In a robot joint, a thin-walled reducer cup is screwed to an output hub. Something between them must also hold the output bearing's inner ring.

Datum: the end face of that bearing ring, z = 0, positive towards the cup.

- Bearing inner ring: 25 to 32.2 mm across. The outer ring, from 33.2 mm, moves relative to it.
- The hub inside the ring ends at z = −0.05.
- Cup: flat boss 23 mm across, seated at z = 2.5. Outside the boss its floor begins at z = 2.7 and flexes as it turns.
- Six M3 screws on a 17 mm circle, about 3.3 kN each.
- Two 3 mm dowels on an 18.5 mm circle, 30° from the screws. They carry torque if the screws slip, up to 30 N m in all, and their spacing varies slightly.
- A tube 10.98 mm across passes through the middle.
- Greased, enclosed.
- 150 a year.

The ring has two jobs: pass the screws' force to the bearing and support the dowels sideways. It is turned and parted off 6061 bar, faced, then drilled and slotted.

It is 2.5 mm thick and 30 mm across. That overlaps the bearing's inner ring well but leaves the outer one free. As the hub ends 0.05 mm lower, the screws nip the bearing before the ring can rest on the hub.

Over the 23 mm boss the face is flat. Beyond it the face falls away by 0.8 mm towards the rim, so the flexing floor of the cup cannot touch.

Round dowel holes would fight the spacing of the pins. I use radial slots, 3.02 mm wide and 3.6 mm long: the flanks back each dowel against the torque, while its distance from the axis may vary. The 11 mm bore fits the tube, which therefore centres the ring.

The model, in build123d:

```python
"""Hub ring. Clamps the output bearing's inner ring; the cable tube centres it. The bearing ring's end face, the brief's z = 0, is at z = 11 here."""

import functools
from build123d import *

SLIP = 0.02  # added to a dowel's diameter for the width of its slot
CROSS_WIDTH = 8
CROSS_Z = 3
CROSS_TOP = CROSS_Z + CROSS_WIDTH
PIN_D = 3
HUB_RING_D, HUB_RING_THICK, HUB_RING_RELIEF = 30, 2.5, 0.8  # it falls away under the cup's flexing floor
HUB_SLOT_WIDTH, HUB_SLOT_LENGTH = PIN_D + SLIP, 3.6  # radial, so that the flanks back the cup's dowels against the torque, whatever their distance
CUP_Z = CROSS_TOP + HUB_RING_THICK  # strain wave set, size 14
CUP_BOSS_D = 23
CUP_BORE = 11
CUP_PCD = 17
CUP_DOWEL_PCD = 18.5
CLEAR = {1.6: 1.8, 2: 2.4, 2.5: 2.9, 3: 3.4, 4: 4.5, 5: 5.5}
DOWN = (Align.CENTER, Align.CENTER, Align.MAX)
FLIP = Rot(180, 0, 0)


def bolt_circle(pcd, count, z, start=0, under=False):
    return [Rot(0, 0, start + 360 * k / count) * Pos(pcd / 2, 0, z) * (FLIP if under else Pos()) for k in range(count)]


cup_screws = functools.partial(bolt_circle, CUP_PCD, 6)
cup_dowels = functools.partial(bolt_circle, CUP_DOWEL_PCD, 2, start=30)


def chamfered(section):
    """The corners of a section given as (diameter, z) or (diameter, z, chamfer), as (radius, z)."""
    corners, out = [Vector(p[0] / 2, p[1]) for p in section], []
    for k, corner in enumerate(corners):
        if len(section[k]) < 3:
            out.append(corner)
        else:
            out += [corner + (other - corner).normalized() * section[k][2] for other in (corners[k - 1], corners[(k + 1) % len(corners)])]
    return [(p.X, p.Y) for p in out]


def half_section(section):
    with BuildSketch(Plane.XZ) as sketch:
        with BuildLine():
            Polyline(chamfered(section), close=True)
        make_face()
    return sketch.sketch


def holes(places, d, depth):
    with Locations(*places):
        Cylinder(d / 2, depth, align=DOWN, mode=Mode.SUBTRACT)


HUB_RING = [(CUP_BORE, CROSS_TOP, 0.4), (HUB_RING_D, CROSS_TOP), (HUB_RING_D, CUP_Z - HUB_RING_RELIEF), (CUP_BOSS_D, CUP_Z), (CUP_BORE, CUP_Z, 0.4)]
HUB_HOLES = cup_screws(CUP_Z), CLEAR[3], HUB_RING_THICK


def hub_slots():
    with BuildSketch(Plane.XY.offset(CUP_Z)) as sketch:
        with Locations(*cup_dowels(0)):
            SlotOverall(HUB_SLOT_LENGTH, HUB_SLOT_WIDTH)
    return sketch.sketch


with BuildPart() as ring:
    revolve(half_section(HUB_RING), Axis.Z)
    holes(*HUB_HOLES)
    extrude(hub_slots(), -HUB_RING_THICK, mode=Mode.SUBTRACT)

result = ring.part
```
